Each finger of a robot gripper turns on a pin between two plates. The pin also holds the plates at their distance. Depths are from the upper plate's underside.

- Plates: 52 mm apart. The upper has a seat 5.1 mm across and 1.5 mm deep, with a 3.4 mm hole through its middle; the lower has only a 3.4 mm hole.
- A gear with a dry bush, bore 5 mm, runs on the pin from 1 to 6 mm deep. Two finger plates with 5.05 mm bores run further down.
- Side load through the bush: 430 N in normal work, 1,300 N when the servo stalls.
- The finger swings about 33° in all, slowly.
- No lubrication; fine sand may get in.
- Both plates must come off for repair.
- Yearly need: four.

At stall, 1,300 N acts 3.5 mm below the upper plate. Over the 52 mm span that gives 1,300 × 3.5 × 48.5 / 52 = 4.2 N m, just where the pin is weakened by its end thread. With a 3 mm hole in it the section sees about 410 MPa. Soft stainless would bend, so I use 420, hardened and ground. The hard surface also suits the dry bush and resists sand.

It is ground to 4.97 mm, for 0.03 mm of play in the bush. The length is 53.5 mm: 52 mm between the plates and 1.5 mm in the upper seat, which takes the side load off the screw.

An M3 thread, 8 mm deep, in each end lets one screw a side clamp the plates on the pin's faces. So the pin also serves as the spacer, and either plate comes off with a hexagon key.

The model, in OpenSCAD:

```openscad
// Finger pin. z runs down from its upper end; the upper plate's underside lies at z = 1.5.

$fn = 96;

PITCH = 0.5;  // M3
SLIP = 0.03;  // shafts and pilots that are slid in are so much under size
HAND_GAP = 52;
FINGER_PIN = 5;
FINGER_PIN_SEAT = 1.5;

length = HAND_GAP + FINGER_PIN_SEAT;
d = FINGER_PIN - SLIP;
m = 3;
depth = 8;
edge = 0.3;
eps = 0.01;

// Rod with broken outer edges.
module rod(d, length, edge) {
    rotate_extrude()
        polygon([
            [0, 0],
            [d / 2 - edge, 0],
            [d / 2, edge],
            [d / 2, length - edge],
            [d / 2 - edge, length],
            [0, length]
        ]);
}

module drill(d, depth) {
    translate([0, 0, -eps])
        cylinder(d = d, h = depth + eps);
}

// Blind thread, with the core hole three pitches deeper.
module tap(m, depth) {
    drill(m, depth);
    drill(m - PITCH, depth + 3 * PITCH);
}

difference() {
    rod(d, length, edge);
    translate([0, 0, length])
        mirror([0, 0, 1])
            tap(m, depth);
    tap(m, depth);
}
```
